We need a soft lip beside each of the two suction slots under a pool cleaner, so that the pump draws along the pool's floor instead of from the open space under the hull.

Datum: the middle fixing hole, on the hull's underside, with x toward the slot, y along it and z up. The hull's floor is 2.5 mm thick and has five 3 mm holes at y = 0, ±45 and ±90. The pool's floor is at z = -14. The slot's near edge is at x = 11 and it is 140 mm long. A hinged flap begins at x = -14. Along y there is room to ±160.

The lip must pass over grit and drain covers in both directions of travel. It lives in chlorinated water with sand. Quantity: 40,000 a year.

The lip has to stop most of the gap and still give way to whatever it meets, so I mould it in TPE as one piece with its fixings.

It hangs 11 mm down, which leaves 3 mm over the pool's floor. It tapers from 1.8 mm at the root to 1.2 mm at the tip, so that the bend spreads down from the root, where it is still sharpest, and the lip springs back. At 238 mm it runs 49 mm past each end of the slot, so that water cannot easily turn in round the ends.

A flange 1.6 mm thick lies flat on the hull from x = -5 to 6, clear of both slot and flap. Five 3 mm studs pull through the holes. Their barbs are 4.2 mm across and sit just past the 2.5 mm floor. Each has a tapered nose to start it in its hole. A nose that ended there, 2 mm across, would leave nothing to pull: it jams with its tip 0.9 mm into the hole, 1.6 mm short of the far side, and a soft stud that is pushed instead tends to swell and stick. So each nose runs on, from where it is 2.6 mm across, into a tail of that thickness and 15 mm long. When the nose meets the hole's edge, about 13 mm of tail stands out inside the hull; it is pulled from there and then cut off at the nose. The barbs are soft enough to strip from the mould, so the tool needs no slides.

The model, in build123d:

```python
"""Suction skirt. A soft lip beside each inlet, which leads the flow along the pool's floor."""

from build123d import *

WALL = 2.5
ROLLER_OUT = 119
FLOOR_Z = 14
STUDS_Y = (-90, -45, 0, 45, 90)
STUD_D = 3
TAIL_L = 15  # pulled from inside the hull, then cut off at the nose


def side_plane(y):
    """A sketch plane at y on which x and z read as in the product; its normal is -y."""
    return Plane.XZ.offset(-y)


def prism(points, y0, y1):
    """An outline in x and z, from y0 to y1."""
    with BuildPart() as p:
        with BuildSketch(side_plane(y0)):
            Polygon(*points, align=None)
        extrude(amount=y1 - y0, dir=(0, 1, 0))
    return p.solid()


def turned(points, about="y", at=(0, 0, 0)):
    """A body of revolution from its half section, given as (radius, length along the axis)."""
    with BuildPart() as p:
        with BuildSketch(Plane.XY if about == "y" else Plane.XZ):
            Polygon(*points, align=None)
        revolve(axis=Axis.Y if about == "y" else Axis.Z)
    return Pos(at) * p.solid()


def flap_studs(grip, places=STUDS_Y):
    """Pull-through studs along y, with a barb past a wall of this thickness and a tail to pull them by."""
    r, end = STUD_D / 2, grip + 1.95 + TAIL_L
    return [turned([(0, -0.5), (r, -0.5), (r, grip), (r + 0.6, grip), (r + 0.6, grip + 0.5), (r - 0.2, grip + 1.95), (r - 0.2, end), (0, end)], "z", (0, y, 0))
        for y in places]


with BuildPart() as p:
    add(prism([(-5, 0), (6, 0), (5.7, 3 - FLOOR_Z), (4.5, 3 - FLOOR_Z), (4.2, -1.6), (-5, -1.6)], -ROLLER_OUT, ROLLER_OUT))
    add(flap_studs(WALL))

result = p.part
```
